A tripod's 23 mm column slides up and down through its hub and needs a brake block that rubs on it all the time and clamps it on demand. Distances are from the column's axis, heights from the leg pivots.

The block lives in a slot 12.2 mm wide, with its floor at −16 and a lid at +30. The slot is open to the column; its back wall is 22.4 mm out at the floor and leans outward 0.6°. From +25.5 up, the lid's round rim hangs inside that wall; its inner radius is 21.1 mm at +30.

A coil spring, 9 mm outside, pushes from the back wall at height +7.5. It gives 112 N when it has 9.6 mm of length. At −3.5 a hand-turned M5 screw comes through the wall and adds about 500 N. Its nut, 8 mm across flats and 4.7 mm thick, rests on the wall and has nothing else to stop it turning. The block must not travel with the column. 30,000 a year.

Friction drags the block along with about 0.27 × 112 = 30 N, so it fills the slot's height: 45.8 mm, with 0.05 mm free below and 0.15 mm above. It is 12 mm wide, and its face is hollowed to the column's 11.5 mm radius.

The back lies 20 mm out, which leaves 2.4 mm to the wall. Its edges, 20.9 mm from the axis, clear the lid's rim by 0.2 mm, so the back can't lie further out. The spring's pocket is 9.5 mm across, with its seat 13 mm from the axis. The wall there is 22.6 mm out, so the spring gets its 9.6 mm.

A hexagonal pocket, 8.3 mm across flats, takes 2.2 mm of the nut's thickness and keeps it from turning. The screw's tip presses on the pocket's floor, where 3 mm of material remains. The tip is chamfered to about 4 mm, and 500 N on that is 40 MPa, which glass-filled nylon bears.

Two more pockets leave 1.8 mm walls at the ends. All pockets open to the back, so the block is moulded in a plain two-part tool.

The part in CadQuery (millimetres):

```python
"""Lock shoe."""

import math

import cadquery as cq

DRAFT = 0.6
HUB_TOP = 28
HUB_FLOOR = -16
COVER_TOP = 35
LOCK_Z = -3.5
LOCK_SLOT = 12.2
SHOE_BACK = 14.5
SHOE_END = 20
DRAG_Z = 7.5
DRAG_SEAT = 13
DRAG_D = 9
COLUMN_D = 23


def rounded_block(width, start, end, depth):
    outline = cq.Sketch().rect(width, end - start).vertices().fillet(0.8)
    return (
        cq.Workplane("YZ", origin=(-SHOE_END, 0, (start + end) / 2))
        .placeSketch(outline)
        .extrude(depth, taper=DRAFT)
    )


# z = 0 at the leg pivots, on the column's axis; the back faces -X. It fills its slot from the floor to the lid, and its pockets keep the nut and the spring.
# The spring presses it on the column at all times, the lock screw's tip harder
low, high = HUB_FLOOR + 0.05, HUB_TOP + 1.85
p = rounded_block(LOCK_SLOT - 0.2, low, high, SHOE_END - 9)
p = p.cut(cq.Workplane("XY").cylinder(2 * COVER_TOP, COLUMN_D / 2))

nut = (
    cq.Workplane("YZ", origin=(-SHOE_END, 0, LOCK_Z))
    .polygon(6, 2 * 4.15 / math.cos(math.pi / 6))
    .extrude(SHOE_END - SHOE_BACK, taper=DRAFT)
)
spring = (
    cq.Workplane("YZ", origin=(-SHOE_END, 0, DRAG_Z))
    .circle(DRAG_D / 2 + 0.25)
    .extrude(SHOE_END - DRAG_SEAT, taper=DRAFT)
)
p = p.cut(nut).cut(spring)

for start, end in ((low + 1.8, LOCK_Z - 6.3), (DRAG_Z + 6.5, high - 1.8)):
    p = p.cut(rounded_block(LOCK_SLOT - 3.8, start, end, SHOE_END - DRAG_SEAT))

result = p
```
